Design the spring that gives a gel light's lid its friction: it grips a hardened, greased 4.4 mm shaft so that the lid stays at any angle over 95° of travel. Two work together, one at each end of a fixed bar, and should give 570 N mm in all, in either direction of turning. Taking the shaft's axis and the bar's end as datum, the spring may use a groove 6.6 mm wide with its roof 3.12 mm above the axis, 13.8 mm long. Further in, it is clamped between the bar's face 2.2 mm below the axis and a seat 3 mm below, in a pocket 7.3 mm wide that runs from the bar's end, under the groove too, to 37.5 mm in, by M3 screws at 16.5, 24.5 and 32.5 mm. A forced lid lifts each shaft with 470 N. The yearly number is 4,000.

A closed ring 0.09 mm too small would have to stretch by 0.09 / 4.31 = 2%, far past yield. An open curl bends instead. This one wraps 275° in 0.8 mm strip, 7 mm wide, with a free bore of 4.31 mm. Spreading it to 4.4 mm costs about 560 MPa in bending.

It is laser cut from annealed C45, curled soft over a mandrel that sizes the bore, then hardened, tempered to about 45 HRC and nickel plated. Plating can leave hydrogen in so hard a spring, which then cracks under its standing load, so the band is baked at about 200 °C straight afterwards.

Fitted, the curl is 6 mm across, so it has 0.3 mm each side in the groove to spread, and 0.12 mm above, where the roof catches it if the lid is forced. The leaf is 36.5 x 7 mm and fills the 0.8 mm gap in which it is clamped. A neck of half the width, 6 mm long, lets the curl move; its corner is the weak spot when the lid is forced.

An open curl grips harder one way than the other. The second band is the same part turned end for end, which evens this out. The torque is to be tested on samples.

CAD program (OpenSCAD, mm):

```openscad
// Hinge band. An open curl, drawn as the shaft spreads it; free, it is curled tighter by its grip.

$fn = 96;

SHAFT_D = 4.4;
BAND_T = 0.8;
BAND_W = 7;
BAND_WRAP = 275;
BAND_TIP = 1;
LEAF_W = 7;
LEAF_L = 36.5;
LEAF_CORNER = 1.5;
LEAF_RELIEF = 6;
LEAF_HOLES = [16.5, 24.5, 32.5];  // the middle hole holds the leaf in the bar
CLEAR = 3.4;
BAND_R = SHAFT_D / 2;
RELIEF_R = 1;
eps = 0.01;

function polar(r, a) = r * [cos(a), sin(a)];

// The band's flat part; its outer end lies at x = 0, and the curl rises from y = 0.
module band_leaf() {
    relief_x = -BAND_W - LEAF_RELIEF;
    difference() {
        polygon(concat(
            [[-LEAF_L, LEAF_W / 2 - LEAF_CORNER],
             [-LEAF_L, -LEAF_W / 2 + LEAF_CORNER],
             [-LEAF_L + LEAF_CORNER, -LEAF_W / 2],
             [relief_x, -LEAF_W / 2]],
            [for (a = [180:-5:90]) [relief_x + RELIEF_R, -RELIEF_R] + polar(RELIEF_R, a)],
            [[0, 0],
             [0, LEAF_W / 2],
             [-LEAF_L + LEAF_CORNER, LEAF_W / 2]]
        ));
        for (x = LEAF_HOLES)
            translate([-x, 0])
                circle(d = CLEAR);
    }
}

// The curl's section, seen along the shaft; its root reaches into the leaf by eps.
module curl_profile() {
    steps = 110;
    end = -90 - BAND_WRAP;
    tip = BAND_TIP * [sin(end), -cos(end)];  // the tip stays straight
    polygon(concat(
        [[eps, -BAND_R - BAND_T]],
        [for (i = [0:steps]) polar(BAND_R + BAND_T, -90 - BAND_WRAP * i / steps)],
        [polar(BAND_R + BAND_T, end) + tip, polar(BAND_R, end) + tip],
        [for (i = [steps:-1:0]) polar(BAND_R, -90 - BAND_WRAP * i / steps)],
        [[eps, -BAND_R]]
    ));
}

union() {
    translate([0, 0, -BAND_R - BAND_T])
        linear_extrude(BAND_T)
            band_leaf();
    translate([-BAND_W, 0, 0])
        rotate([90, 0, 90])
            linear_extrude(BAND_W)
                curl_profile();
}
```
